Housing of a small brushed motor; it also leads the magnets' field round. Datum: its front face and axis, measured backward. Angles count from one brush terminal.

- Gearbox base in front: 7.8 mm centring bore; M2.5 screws at 90° and 270°, 12.5 mm out, reach 2.5 mm past the datum. The gearbox cover, 34.9 mm inside, overlaps the first 1 mm.
- Front bush: 6 mm outside, from −2.5 to 0.5 mm; a 2.5 mm shaft passes forward.
- Two arc magnets: 31.9 mm outside, 130° each, centred on 0° and 180°, from 2.7 to 17.7 mm. A spring at 270° pushes both toward 90°. They must sit square to the terminals.
- End cap: 32.4 mm across, from 29 to 30 mm, with 3 mm wide keys at 0° and 180°. It stays in for good; the housing ends at 31 mm.
- Torque: 26 mN m.
- Indoors. 50,000 a year.

The housing must be magnetic, round and closed at one end, so it is deep-drawn from 1 mm steel and zinc-plated. At 34 mm outside it leaves 0.05 mm for glue round the magnets.

A nose is drawn forward from the front. Inside, it seats the bush; outside, it is skimmed to 7.77 mm and centres the gearbox. The 1 mm sheet alone is thin for M2.5 threads, so each hole is plunged into a collar, which makes 2 mm of thread.

Two ribs, drawn 1.2 mm inward on either side of 90°, stop the magnets' edges against the spring and set them square. Four dents, 0.6 mm deep, stop their front ends at 2.7 mm.

The rear rim is bored to 32.5 mm, which leaves a step for the cap at 29 mm. Two 3.2 mm notches take its keys, and four tongues of the rim are staked over it.

The part in FreeCAD (millimetres):

```python
"""Can. Deep-drawn; z = 0 is its front face. The nose is skimmed to centre the base. The rim is bored for the cap, notched for its keys and staked over it."""

import math
import FreeCAD as App
import Part
from FreeCAD import Vector

BODY_L = 56
PLAY = 0.03  # running clearance, off the shaft
LOOSE = 0.2  # clearance where a moulded or stamped piece goes into another
EDGE = 0.2  # broken edges of small pieces
LEAD_IN = 0.3
PAD_AT = 4.5
CAGE_L = 16.5
BASE_T = 4
BASE_AT = PAD_AT + CAGE_L
BASE_BORE_D = 7.8
MOTOR_SCREW_D = 2.5
MOTOR_SCREW_PITCH = 25
CAN_D = 34
CAN_T, CAN_CORNER_R = 1, 1
CAN_AT = BASE_AT + BASE_T
CAN_L = BODY_L - CAN_AT
BAND_L, BAND_STEP_D, BAND_D = 2.6, 33.7, 33.9  # skimmed rim, flaring a little
CAP_T, CAP_SUNK = 1, 1
CAP_SEAT_D = 32.5
KEY_W = 3  # the cap's two keys lie in notches of the rim
STAKE_W, STAKE_ANGLES, STAKE_REACH = 2, (45, 135, 225, 315), 0.7
DENT_W, DENT_L, DENT_DEPTH, DENT_ANGLES = 2.4, 1.2, 0.6, (50, 130, 230, 310)  # stops for the magnets' front ends
DENT_FROM = 1.5  # from the can's front face, which lies inside the cover's mouth
RIB_W, RIB_DEPTH, RIB_L, RIB_R = 3.6, 1.2, 6, 0.4  # drawn in at the can's corner, at each magnet's edge in the gap on +y; they set the field square to the brushes
NOSE_D, NOSE_H, NOSE_HOLE_D, NOSE_ROOT_R, NOSE_FLOOR_R = 8, 3.5, 3, 0.3, 0.4  # bush seats of can and cap
COLLAR_D, COLLAR_H = 3.5, 1  # plunged from the metal of their own holes; with the wall they carry the motor screws' threads
MOTOR_BUSH_D = 6
CAP_AT = BODY_L - CAP_SUNK - CAP_T
MAGNET_ARC = 130

ORIGIN, AXIS = Vector(0, 0, 0), Vector(0, 0, 1)
MOTOR_SCREWS = [(0, MOTOR_SCREW_PITCH / 2), (0, -MOTOR_SCREW_PITCH / 2)]


def half_section(points, rounds=()):
    """Half a section (radius, z) for a revolve about z; rounds: (corner, radius), at square corners."""
    radii = dict(rounds)
    corners = [Vector(x, 0, z) for x, z in points]
    bends = []
    for i, corner in enumerate(corners):
        radius = radii.get(points[i], 0)
        back = (corners[i - 1] - corner).normalize() * radius
        ahead = (corners[(i + 1) % len(corners)] - corner).normalize() * radius
        middle = corner + (back + ahead) * (1 - math.sqrt(0.5))
        bends.append((corner + back, middle, corner + ahead, radius))
    edges = []
    for i, (start, middle, end, radius) in enumerate(bends):
        edges.append(Part.LineSegment(bends[i - 1][2], start).toShape())
        if radius:
            edges.append(Part.Arc(start, middle, end).toShape())
    return Part.Face(Part.Wire(edges))


def nose_section(seat_d=MOTOR_BUSH_D):
    """Corners of the drawn bush seat, from the sheet's inner face round to its outer one, and their radii. The seat points to -z."""
    seat, floor, out = seat_d / 2, CAN_T - NOSE_H, NOSE_D / 2
    points = [(seat, CAN_T), (seat, floor), (0, floor), (0, -NOSE_H), (out, -NOSE_H), (out, 0)]
    return points, [(points[0], NOSE_ROOT_R + CAN_T), (points[1], NOSE_FLOOR_R), (points[4], NOSE_FLOOR_R + CAN_T), (points[5], NOSE_ROOT_R)]


def magnet_ribs(under):
    """The two side stops of the magnets, from the can's front face: their inside (under = 0), or the flutes that they leave outside (under = CAN_T)."""
    ribs = []
    width, height = RIB_W - 2 * under, RIB_L - under
    for edge, side in ((MAGNET_ARC / 2, 1), (180 - MAGNET_ARC / 2, -1)):
        corner = Vector(CAN_D / 2 - CAN_T - RIB_DEPTH + under, side * RIB_W / 2 - width / 2, 0)
        rib = Part.makeBox(RIB_W, width, height, corner)
        rib = rib.makeFillet(RIB_R, [e for e in rib.Edges if abs(e.CenterOfMass.z - height / 2) < 1e-4])
        rib = rib.makeFillet(LEAD_IN, [e for e in rib.Edges if e.CenterOfMass.z > height - 1e-4])
        ribs.append(rib.rotated(ORIGIN, AXIS, edge))
    return Part.makeCompound(ribs)


def outward_box(length, width, height, radius, z, angle):
    """Box that starts at a radius and runs outward at an angle, standing on z."""
    return Part.makeBox(length, width, height, Vector(radius, -width / 2, z)).rotated(ORIGIN, AXIS, angle)


staked = True

r, bore, band, seat, step = CAN_D / 2, CAN_D / 2 - CAN_T, BAND_D / 2, CAP_SEAT_D / 2, CAP_AT - CAN_AT
pilot = (BASE_BORE_D - PLAY) / 2
nose, rounds = nose_section()
can = half_section([*nose, (r, 0), (r, CAN_L - BAND_L), (BAND_STEP_D / 2, CAN_L - BAND_L), (band, CAN_L), (seat, CAN_L), (seat, step), (bore, step), (bore, CAN_T)],
                   [*rounds, ((r, 0), CAN_CORNER_R + CAN_T), ((bore, CAN_T), CAN_CORNER_R)]).revolve(ORIGIN, AXIS, 360)

inside = half_section([(0, EDGE), (bore - EDGE, EDGE), (bore + EDGE, CAN_T + EDGE), (bore + EDGE, CAN_L), (0, CAN_L)]).revolve(ORIGIN, AXIS, 360)
can = can.fuse(magnet_ribs(0).common(inside)).removeSplitter()
can = can.cut(magnet_ribs(CAN_T))

skim = half_section([(pilot, -NOSE_H), (NOSE_D, -NOSE_H), (NOSE_D, 0), (pilot, 0)], [((pilot, 0), EDGE)]).revolve(ORIGIN, AXIS, 360)
can = can.cut(skim).removeSplitter()

for x, y in MOTOR_SCREWS:
    can = can.fuse(Part.makeCylinder(COLLAR_D / 2, CAN_T + COLLAR_H, Vector(x, y, 0)))
    can = can.cut(Part.makeCylinder(MOTOR_SCREW_D / 2, 2 * CAN_L, Vector(x, y, -CAN_L)))
can = can.cut(Part.makeCylinder(NOSE_HOLE_D / 2, 2 * CAN_L, Vector(0, 0, -CAN_L)))

notch_w = KEY_W + LOOSE
can = can.cut(Part.makeBox(2 * CAN_D, notch_w, CAN_L, Vector(-CAN_D, -notch_w / 2, step))).removeSplitter()

if staked:
    for angle in STAKE_ANGLES:
        can = can.cut(outward_box(CAN_D, STAKE_W, CAP_SUNK, 0, CAN_L - CAP_SUNK, angle))
        can = can.fuse(outward_box(STAKE_REACH + EDGE, STAKE_W, CAP_SUNK / 2, seat - STAKE_REACH, CAN_L - CAP_SUNK, angle))
    for angle in DENT_ANGLES:
        can = can.fuse(outward_box(CAN_T, DENT_W, DENT_L, bore - DENT_DEPTH, DENT_FROM, angle))
        can = can.cut(outward_box(CAN_T, DENT_W - 2 * EDGE, DENT_L - EDGE, r - DENT_DEPTH, DENT_FROM, angle))

result = can.removeSplitter()
Part.show(result)
```
